Design the front corner upright of an open equipment rack. It holds the door and cables, but no gear.

Measure inboard from the rack's side, back from its front, and up from the post's mid-height. It stands 2184 mm tall between deck and roof; the deck's outer edges are rounded to 6 mm radius, and at the post the roof's edges lie 2.3 mm in from the rack's side and front. Gear passes 30 mm inboard. A cable panel stands against its rear at 70 mm back, 8 to 25 mm inboard. A levelling stem rises inside, 22 mm inboard and 48 mm back, and is turned by a ratchet head 38 mm across.

Door and cable parts need M6 rivet nuts (9 mm shank) 13 mm inboard at ±14, ±330, ±652, ±985, ±1035, 553, 853 and 930 mm, and an earthing socket with a 6 mm shank at -62. Cables are tied along the side.

On a slope it takes 100 N sideways at the top, both ends held. Dry hall; 4,000 a year, left and right. The heights are the right post's; a left post is a right one upside down.

The post must be slim, stay open to the ratchet and offer flat faces to door and panel. I fold it from 2 mm DC01: a 26 mm front, a 70 mm side, a 22 mm lip behind the front and a 24 mm lip at the rear for the panel. Side and rear lip stand 20 mm from the stem's axis, so the 19 mm radius of the ratchet head passes.

In sway, 100 N × 2184 / 2 is 109 Nm, which gives about 80 MPa.

The many round holes suit a turret punch. Rivet-nut holes are 9.2 mm, to leave room for powder coat. Five pairs of 6 mm holes in the side take cable ties.

Front and side run on 1.5 mm at each end. Under a 2 mm sheet the deck's 6 mm round has fallen 6 − √(6² − 4²) = 1.5 mm, so these faces sit on its shoulder, while the lips are cut back to stand on the flat.

The part in OpenSCAD (millimetres):

```openscad
// Corner post.

$fn = 96;

function both(values) = [for (v = values, s = [-1, 1]) s * v];

WIDTH = 600;
HEIGHT = 2286;
SIDE = WIDTH / 2;
T = 2;  // sheet of the upper frame
BEND_R = 2.5;  // inside radius
ROUND = T + BEND_R;
RIVNUT_D = 9;
RIVNUT_HOLE = RIVNUT_D + 0.2;  // room for the coat
BAY = 539.5;
DECK = 100;
POST_L = HEIGHT - T - DECK;
POST_W = SIDE - BAY / 2;
CORNER_W = 26;
CORNER_D = 70;
SKIRT = 1.5;  // outside faces run on so far, to sit on the shoulder of the deck's rounded edge
CORNER_NUTS = [for (z = concat(both([14, 330, 652, 985, 1035]), [553, 853, 930])) [-CORNER_W / 2, z]];  // M6, for doors and cable parts
TIE_D = 6;
TIE_HOLES = [for (z = concat([0], both([430, 860])), d = both([10])) [52, z + d]];
ESD_HOLE = [-CORNER_W / 2, -62];  // for the point that takes a wrist strap's 4 mm plug
eps = 0.01;

function arc(centre, r, from, to) =
    let (n = $fn / 4)
    [for (i = [0:n]) let (a = from + (to - from) * i / n) centre + r * [cos(a), sin(a)]];

// Section of folded sheet: along the outside anticlockwise, then back along the inside
module section() {
    bend_1 = [ROUND - CORNER_W, ROUND];
    bend_2 = [-ROUND, ROUND];
    bend_3 = [-ROUND, CORNER_D - ROUND];

    polygon(concat(
        [[-CORNER_W, 22]],
        arc(bend_1, ROUND, 180, 270),
        arc(bend_2, ROUND, 270, 360),
        arc(bend_3, ROUND, 0, 90),
        [[-24, CORNER_D], [-24, CORNER_D - T]],
        arc(bend_3, BEND_R, 90, 0),
        arc(bend_2, BEND_R, 360, 270),
        arc(bend_1, BEND_R, 270, 180),
        [[T - CORNER_W, 22]]
    ));
}

// What stands on the flat of the deck, given as [x0, y0, x1, y1], is cut back at both ends
module seats() {
    for (b = [
        [-POST_W, -eps, ROUND - CORNER_W, CORNER_D + eps],
        [-POST_W, CORNER_D - ROUND, eps, CORNER_D + eps]
    ])
        for (z = both([POST_L / 2 + SKIRT]))
            translate([b[0], b[1], z - SKIRT])
                cube([b[2] - b[0], b[3] - b[1], 2 * SKIRT]);
}

module hole(d) {
    cylinder(d = d, h = 2 * (T + eps), center = true);
}

module nut_holes() {
    for (p = CORNER_NUTS)
        translate([p[0], 0, p[1]]) rotate([90, 0, 0]) hole(RIVNUT_HOLE);
}

module esd_hole() {
    translate([ESD_HOLE[0], 0, ESD_HOLE[1]]) rotate([90, 0, 0]) hole(TIE_D);
}

module tie_holes() {
    for (p = TIE_HOLES)
        translate([0, p[0], p[1]]) rotate([0, 90, 0]) hole(TIE_D);
}

difference() {
    linear_extrude(height = POST_L + 2 * SKIRT, center = true) section();
    seats();
    nut_holes();
    esd_hole();
    tie_holes();
}
```
